- What it does: closes the top of a food nozzle round its sliding stem, keeps the stem's O-ring in place and guides the stem.
- Datum: top face of the nozzle body, on the stem's axis.
- Body: M16 x 1 thread, 8 mm deep, ending on a shoulder. Below that lies the ring's recess, 13.3 mm wide and 2.6 deep, with a 10 x 2 O-ring. Further down the stem passes a steel bore of 10.2 mm.
- Stem: polished steel, 10 mm, moving 30 mm at 100 mm/s, several times a minute, without grease between washes.
- Room above: the cylinder's rod, 12 mm across, comes down to 8 mm over the datum. Pillars 9 mm across stand with their middles 24 mm from the axis.
- Pressure under the ring: up to 5.5 bar.
- Washed at 75 °C, and taken out by spanner to change the ring.
- 300 a year.

The stem slides through this part dry, so I make it of PTFE, which runs on polished steel without grease and isn't harmed by 75 °C water. It is turned and threaded on the rod, and its hexagon is then milled.

The bore is 10.1 mm, against 10.2 mm in the steel below. A sideways push on the stem therefore lands mostly on the PTFE, which spares the steel.

The threaded part is 8 mm long, as deep as its seat. It ends on the shoulder and leaves the ring its full 2.6 mm, so the 2 mm cord is not crushed however hard the gland is tightened. A groove under the head lets the thread run out.

PTFE is soft, but the load is small: 0.55 · π/4 · (13.3² - 10²) = 33 N on the ring. The hexagon is 19 mm across flats and 5 mm high, which stays 3 mm below the rod.

The part in OpenSCAD (millimetres):

```openscad
// Stem gland.

$fn = 96;

STEM_D = 10;
GLAND_THREAD = [16, 1];  // diameter, pitch
GLAND_L = 8;

// Diameter and width of the groove in which an outside thread ends, after DIN 76.
RELIEF = [14.4, 2 * GLAND_THREAD[1]];

eps = 0.01;

module boss(d, z0, z1) {
    translate([0, 0, z0])
        cylinder(d = d, h = z1 - z0);
}

module hexagon(flats, z0, z1) {
    translate([0, 0, z0])
        cylinder(r = flats / 2 / cos(30), h = z1 - z0, $fn = 6);
}

difference() {
    union() {
        boss(GLAND_THREAD[0], -GLAND_L, -RELIEF[1]);
        boss(RELIEF[0], -RELIEF[1] - eps, eps);
        hexagon(19, 0, 5);
    }
    boss(STEM_D + 0.1, -GLAND_L - eps, 5 + eps);
}
```
